A short belt conveyor, on which eleven full bottles line up, stands on a single leg. The leg fills the 1,038 mm between a 160 x 108 mm floor plate, which has a 12 mm drain hole in its middle, and a 152 x 104 mm plate under the conveyor's bed, and is joined to both. The load is off centre along the conveyor: the bottles' 226 N act 414 mm to one side, and about 190 N of bed and drive act 380 mm to the same side. Cables run up inside. They enter through a flange socket on the rear, centred 70 mm above the leg's foot, with four M3 screws on a 27 mm square and a 22 mm body hole; they leave through a 22 mm grommet near the top. Water and juice run down it. We need 50 a year.

The off-centre load decides the section: 226 x 0.414 + 190 x 0.38 = 166 N m, all in the plane along the conveyor. So I take a rectangular tube, 114 x 51 mm with a 3 mm wall, and turn its wide side that way. Bending stress is then 166,000 / 26,800 = 6 MPa. The top turns by ML/EI = 0.0006 rad, which lowers the conveyor's far end, a metre away, by 0.6 mm.

Stainless 304 stands the juice without paint that could chip, and the tube is simply sawn square and drilled. Its hollow is the cable duct.

Both cable holes are in the rear wall, 22 mm across, the upper one 45 mm below the top. The socket's four M3 threads are tapped straight into the 3 mm wall, since nobody could hold nuts inside a closed tube.

CAD program (build123d, mm):

```python
"""Shelf leg."""

from typing import NamedTuple
from build123d import *

p4 = 6.35
p6 = 9.53
tube_wall = 3
tube_r = 4.5
PITCH = {3: 0.5, 4: 0.7, 5: 0.8, 6: 1, 8: 1.25, 10: 1.5, 12: 1.75}  # ISO 261 coarse
shelf_z = 1090
bed_h = 31.75
band_t = 1.2
liner_t = 3
shelf_leg_w = 114.3
leg_d = 50.8
leg_socket_z, leg_way, leg_way_d, socket_pitch = 70, 45, 22, 27  # for a shell size 18 flange
FRONT = (0, -1, 0)
HANG = (Align.CENTER, Align.CENTER, Align.MAX)
BOTH = (1, -1)


class Drilling(NamedTuple):
    """A hole: its mouth, the way into the piece, and what is done to it."""
    at: tuple
    way: tuple
    d: float
    depth: float
    blind: bool = False
    tap: float = 0
    pitch: float = 0
    thread: float = 0
    sink: float = 0
    seat: tuple = (0, 0)
    reamed: bool = False


def tapped(spots, way, m, length, blind=False, pitch=0):
    pitch = pitch or PITCH[m]
    return [Drilling(at, way, round(m - pitch, 1), length + 3 * pitch * blind, blind, m, pitch, length) for at in spots]


def plain(spots, way, d, depth, blind=False):
    return [Drilling(at, way, d, depth, blind) for at in spots]


def on(origin, z_dir, x_dir=None):
    return Plane(origin, x_dir=x_dir, z_dir=z_dir).location


def cut_holes(holes):
    """Cuts the holes into the part that is being built, like ones together."""
    for kind in dict.fromkeys(h._replace(at=None, way=None) for h in holes):
        with Locations(*[on(h.at, -Vector(h.way)) for h in holes if h._replace(at=None, way=None) == kind]):
            Cylinder(kind.d / 2, kind.depth, align=HANG, mode=Mode.SUBTRACT)
            if kind.tap:
                Cylinder(kind.tap / 2, kind.thread, align=HANG, mode=Mode.SUBTRACT)
            if kind.sink:
                Cone(kind.d / 2, kind.sink / 2, (kind.sink - kind.d) / 2, align=HANG, mode=Mode.SUBTRACT)
            if kind.seat[0]:
                Cylinder(kind.seat[0] / 2, kind.seat[1], align=HANG, mode=Mode.SUBTRACT)


def grid(pitch, z=0, centre=(0, 0)):
    return [(centre[0] + i * pitch[0] / 2, centre[1] + j * pitch[1] / 2, z) for i in BOTH for j in BOTH]


def tube_section(w, h, wall=tube_wall, r=tube_r, plane=Plane.XY):
    with BuildSketch(plane) as sketch:
        RectangleRounded(w, h, r)
        RectangleRounded(w - 2 * wall, h - 2 * wall, r - wall, mode=Mode.SUBTRACT)
    return sketch.sketch


leg_length = lambda top: top - band_t - liner_t - bed_h - p4 - p6


def leg_holes(top):
    return (plain([(0, leg_d / 2, z) for z in (leg_socket_z, leg_length(top) - leg_way)], FRONT, leg_way_d, tube_wall)
            + tapped([(x, leg_d / 2, z) for x, z, _ in grid((socket_pitch,) * 2, 0, (0, leg_socket_z))], FRONT, 3, tube_wall))


width = shelf_leg_w
top = shelf_z
holes = leg_holes(shelf_z)

with BuildPart() as leg:
    extrude(tube_section(width, leg_d), leg_length(top))
    cut_holes(holes)

result = leg.part
```
